This flange joins a roll-carrying tube, 74 mm outside and 60 mm inside, to a tilting head. Distances run forward from the head's mounting plate, which is 14 mm thick with an 80.2 mm bore and four 11 mm holes on a 118 mm circle, 18 degrees to either side of top and bottom. A cover plate leaves a 142 mm opening round the flange. The roll's end lies at 18 mm, with a core of 76.2 mm bore, and the tube begins at 20. An air-fed core rod with an M20 × 1.5 thread screws through the middle and seats at 28 mm. A 100 kg roll hangs level with its centre at 318 mm. Make 40 a year.

The roll bends the joint with 981 N × 0.318 m = 312 Nm. Tipping about the flange's lower edge, that puts about 1.2 kN into each upper M10 screw, well within its thread in a 14 mm flange.

I turn the piece from S355, which can be welded to the tube. The flange is 140 mm across, to pass the cover's opening, and stays 4 mm behind the roll's end. An 80 mm pilot, 6 mm high, centres it in the mounting plate.

A 74 mm neck carries the joint with the tube 6 mm out from the flange, and an R2 fillet fills the corner. So the weld lies beside the sharpest change of section, not in it. Cores slide over it with 1.1 mm to spare all round, so it must be ground flush, and between square edges that would leave little weld in the tube's 7 mm wall. So the neck's end has a 3 mm × 45° chamfer, and I ask the tube's designer for the same on the outer edge of the tube's end, cut before welding. Filled and ground flush, this 3 mm groove carries the 292 Nm there at about 26 MPa. An R5 fillet would leave only 1 mm of the neck straight, too little for the chamfer. R2 leaves 4 mm, and is enough for a nearly solid neck that the roll bends at only about 8 MPa. A 59.9 mm spigot, 8 mm long, lines the tube up. The M20 × 1.5 thread runs right through, and the spigot's end is the rod's seat. Chrome protects it against rubbing cores.

CAD program (FreeCAD, mm):

```python
"""Mandrel root."""

import math

import FreeCAD as App
import Part
from FreeCAD import Vector

LEAD_IN = 1
PIN_PLAY = 0.05
MANDREL_D = 74
MANDREL_BORE = 60
ROOT_D, ROOT_T, ROOT_NECK, ROOT_BLEND, ROOT_CIRCLE, ROOT_PAIR = 140, 14, 6, 2, 118, 18
ROOT_BEVEL = 3  # the neck's half of the weld's groove; the tube's end brings the other
ROOT_PILOT_D = 80
ROOT_PILOT = 6
ROOT_SPIGOT = 8
CORE_THREAD = 20
TUBE_START = ROOT_T + ROOT_NECK
CORE_START = TUBE_START + ROOT_SPIGOT


def polar(radius, angle):
    return radius * math.cos(math.radians(angle)), radius * math.sin(math.radians(angle))


def circle_of(diameter, angles):
    return [polar(diameter / 2, angle) for angle in angles]


ROOT_HOLES = circle_of(ROOT_CIRCLE, [way * 90 + side * ROOT_PAIR for way in (-1, 1) for side in (-1, 1)])  # 18 degrees to either side of top (+Y) and bottom (-Y)

bore, tube, spigot = CORE_THREAD / 2, MANDREL_D / 2, (MANDREL_BORE - 2 * PIN_PLAY) / 2

# The blend between the flange and the neck
blend_start = Vector(tube + ROOT_BLEND, 0, ROOT_T)
blend_end = Vector(tube, 0, ROOT_T + ROOT_BLEND)
blend_reach = ROOT_BLEND * (1 - math.sqrt(0.5))
blend_middle = Vector(tube + blend_reach, 0, ROOT_T + blend_reach)
blend = Part.Arc(blend_start, blend_middle, blend_end).toShape()

flange = Part.makePolygon([
    Vector(bore, 0, -ROOT_PILOT),
    Vector(ROOT_PILOT_D / 2 - LEAD_IN, 0, -ROOT_PILOT),
    Vector(ROOT_PILOT_D / 2, 0, -ROOT_PILOT + LEAD_IN),
    Vector(ROOT_PILOT_D / 2, 0, 0),
    Vector(ROOT_D / 2, 0, 0),
    Vector(ROOT_D / 2, 0, ROOT_T - LEAD_IN),
    Vector(ROOT_D / 2 - LEAD_IN, 0, ROOT_T),
    blend_start,
])
neck = Part.makePolygon([
    blend_end,
    Vector(tube, 0, TUBE_START - ROOT_BEVEL),
    Vector(tube - ROOT_BEVEL, 0, TUBE_START),
    Vector(spigot, 0, TUBE_START),
    Vector(spigot, 0, CORE_START - LEAD_IN),
    Vector(spigot - LEAD_IN, 0, CORE_START),
    Vector(bore, 0, CORE_START),
    Vector(bore, 0, -ROOT_PILOT),
])

section = Part.Face(Part.Wire(flange.Edges + [blend] + neck.Edges))
part = section.revolve(Vector(0, 0, 0), Vector(0, 0, 1), 360)

holes = [Part.makeCylinder(10 / 2, ROOT_T + 2, Vector(x, y, -1)) for x, y in ROOT_HOLES]

result = part.cut(holes)
Part.show(result)
```
